A robot's turret must turn 180° either way and then be stopped. A pin under the turret pushes this swinging lever until it rests on a fixed screw head. Datum: pivot axis on the base's shelf, x towards the turret's axis, z up; mm.
- Pivot: shoulder screw Ø20, shoulder 25 long.
- Turret axis at x = 368. The pin is Ø34, on a radius of 278 about it, and its lower end is at z 27.
- Screw heads Ø24, 16 high, at (57.7, ±60).
- The lever carries a polyurethane ring, outside 44, bore 27.6, height 22, level with the pin.
- Turret underside at z 71.
- Push from the pin: 35 kN, from either side.
- The pin must reach 180° from both directions.
- 200 a year.

The lever has to pass under the pin yet meet it with a nose. So the arm is 24.5 thick: 0.5 less than the pivot's shoulder, so that it swings freely, and 2.5 below the pin. A nose of Ø28 rises to 48 and carries the ring.

The nose stands 106 from the pivot. At full swing its centre lies 273 from the turret's axis, close to the pin's 278, so the push is nearly tangential. A width of 44 brings the flank against the screw head at 22° of swing, and the pin then stops just past 180°.

The root of the nose is a narrow section. The pin's push is centred 13 above the arm: 35,000 × 13 / 2,155 = 211 MPa, comfortable for 42CrMo4. Arm and nose are milled from one piece, so there is no joint at that root. The pivot hole is reamed.

CAD program (CadQuery, mm):

```python
"""J1 stop lever."""

import cadquery as cq

length, width, height = 106, 44, 24.5
nose, nose_h = 28, 48
pivot = 20

lever = (
    cq.Workplane("XY")
    .pushPoints([(length / 2, 0)])
    .slot2D(length + width, width)
    .extrude(height)
    .pushPoints([(length, 0)])
    .circle(nose / 2)
    .extrude(nose_h)
    .pushPoints([(0, 0)])
    .circle(pivot / 2)
    .cutBlind(height)
)

result = lever
```
